The lid's half of a toggle latch is a fixed catch for a wire eye. Measure from the panel face and from the line through its two screws, forwards to the latch.

The screws are 17 mm apart on that line, M4 or 3.5 mm countersunk. The eye's bar is 4.5 mm wire, straight over 13.8 mm, with bent corners beyond that must not carry load. Pulled tight, the bar's centre has to sit 9.9 mm forward and 6.8 mm up; the latch's snap depends on that height. The eye comes down from above with its bar about 4 mm behind that seat, may first lie on the plate, and is then drawn forwards and up into place. It must lift off again as freely.

The pull is 980 N at worst, forwards and almost parallel to the panel. Stay below 17 mm in height and 32 mm in width. The case lives in vans and sees some rain. 300,000 a year.

The pull acts 6.8 mm above the panel, so bending where the catch leaves the plate decides the thickness. In 2 mm strip, 980 N × 5.8 mm on a section 18.7 mm wide gives 456 MPa, over the 355 MPa of S355. In 2.5 mm, with an arm of 5.55 mm, it is 279 MPa, plus 21 in tension. The inner skin of the bend sees more, an estimated 370 MPa, so it just passes yield at the limit.

The part is stamped and bent from one strip, then zinc plated. Two round lobes carry the countersunk holes, and the plate narrows from them to a ramp. This rises at 42° and lifts the bar from the plate to its seat. The strip then curls through 100° to a throat 5 mm across, which takes the 4.5 mm wire freely.

The hook is 13 mm wide, so that, centred, it bears only on the bar's straight. Its lip is short, 2.6 mm, so that the eye can drop in behind it, and brings the height to 12.3 mm.

The part in FreeCAD (millimetres):

```python
"""Keeper."""

import FreeCAD as App
import Part
from FreeCAD import Vector
from math import cos, radians, sin, tan

SCREW_HOLE, COUNTERSINK = 4.8, 7
KEEPER_T = 2.5  # 2 mm would yield, as the hook takes the whole pull in bending
KEEPER_HOLE_PITCH, LOBE_R = 17, 5.3
FLANK_ANGLE = 38
RAMP_X, RAMP_R, RAMP_ANGLE, RAMP_L = 7.5, 3, 42, 2.5  # it lifts the eye's bar to the hook
RAMP_W = 15.5  # where its straight begins
HOOK_R, HOOK_ANGLE = 2.5, 100
HOOK_W = 13  # narrowed, so that the eye bears on its straight bar and lifts off freely
LIP_L, LIP_R = 2.6, 2.5


def polar(length, angle):
    return Vector(length * cos(radians(angle)), length * sin(radians(angle)), 0)


def pos(x, y, z):
    return App.Placement(Vector(x, y, z), App.Rotation())


def rot_y(angle):
    return App.Placement(Vector(0, 0, 0), App.Rotation(Vector(0, 1, 0), angle))


def on_ramp(angle):
    """A place on the keeper's underside, so far round the bend at the foot of its ramp."""
    return pos(RAMP_X, 0, KEEPER_T + RAMP_R) * rot_y(-angle) * pos(0, 0, -RAMP_R - KEEPER_T)


FLANK = Vector(0, KEEPER_HOLE_PITCH / 2, 0) + polar(LOBE_R, 90 - FLANK_ANGLE)  # where it leaves the keeper's lobe
WAIST_W = 2 * (FLANK.y - (RAMP_X - FLANK.x) * tan(radians(FLANK_ANGLE)))  # at the foot of the ramp
THROAT = on_ramp(RAMP_ANGLE) * pos(RAMP_L, 0, KEEPER_T + HOOK_R)  # the middle of the hook's curl


def keeper_plan():
    """The keeper's plate, as far as the foot of the ramp."""
    lobe_y = KEEPER_HOLE_PITCH / 2
    waist_1, waist_2 = Vector(RAMP_X, -WAIST_W / 2, 0), Vector(RAMP_X, WAIST_W / 2, 0)
    back_1, back_2 = Vector(-LOBE_R, -lobe_y, 0), Vector(-LOBE_R, lobe_y, 0)
    flank_1 = Vector(FLANK.x, -FLANK.y, 0)
    outline = [
        Part.LineSegment(waist_1, waist_2),
        Part.LineSegment(waist_2, FLANK),
        Part.Arc(FLANK, Vector(0, lobe_y + LOBE_R, 0), back_2),
        Part.LineSegment(back_2, back_1),
        Part.Arc(back_1, Vector(0, -lobe_y - LOBE_R, 0), flank_1),
        Part.LineSegment(flank_1, waist_1),
    ]
    return Part.Face(Part.Wire([line.toShape() for line in outline]))


def cross_section(place, width):
    """The outline of the strip, cut square across at a place on its underside."""
    corners = [(-width / 2, 0), (width / 2, 0), (width / 2, KEEPER_T), (-width / 2, KEEPER_T), (-width / 2, 0)]
    return Part.makePolygon([place.multVec(Vector(0, y, z)) for y, z in corners])


plate = keeper_plan().extrude(Vector(0, 0, KEEPER_T))

bend = Part.makeLoft(
    [
        cross_section(on_ramp(part * RAMP_ANGLE), WAIST_W - part * (WAIST_W - RAMP_W))
        for part in (0, 0.25, 0.5, 0.75, 1)
    ],
    True,
)

ramp_plan = Part.makePolygon([
    Vector(0, -RAMP_W / 2, 0),
    Vector(RAMP_L, -HOOK_W / 2, 0),
    Vector(RAMP_L, HOOK_W / 2, 0),
    Vector(0, RAMP_W / 2, 0),
    Vector(0, -RAMP_W / 2, 0),
])
ramp = Part.Face(ramp_plan).extrude(Vector(0, 0, KEEPER_T))
ramp = ramp.transformed(on_ramp(RAMP_ANGLE).toMatrix())

hook = Part.Face(cross_section(on_ramp(RAMP_ANGLE) * pos(RAMP_L, 0, 0), HOOK_W))
hook = hook.revolve(THROAT.Base, Vector(0, -1, 0), HOOK_ANGLE)

lip = Part.makeBox(LIP_L, HOOK_W, KEEPER_T, Vector(0, -HOOK_W / 2, 0))
lip_corners = [
    e for e in lip.Edges
    if abs(e.CenterOfMass.x - LIP_L) < 1e-6 and abs(e.CenterOfMass.z - KEEPER_T / 2) < 1e-6
]
lip = lip.makeFillet(LIP_R, lip_corners)
lip = lip.transformed((THROAT * rot_y(-HOOK_ANGLE) * pos(0, 0, -HOOK_R - KEEPER_T)).toMatrix())

keeper = plate.multiFuse([bend, ramp, hook, lip]).removeSplitter()

sink_depth = (COUNTERSINK - SCREW_HOLE) / 2
for y in (-KEEPER_HOLE_PITCH / 2, KEEPER_HOLE_PITCH / 2):
    keeper = keeper.cut(Part.makeCylinder(SCREW_HOLE / 2, KEEPER_T + 2, Vector(0, y, -1)))
    keeper = keeper.cut(Part.makeCone(SCREW_HOLE / 2, COUNTERSINK / 2, sink_depth, Vector(0, y, KEEPER_T - sink_depth)))

result = keeper
Part.show(result)
```
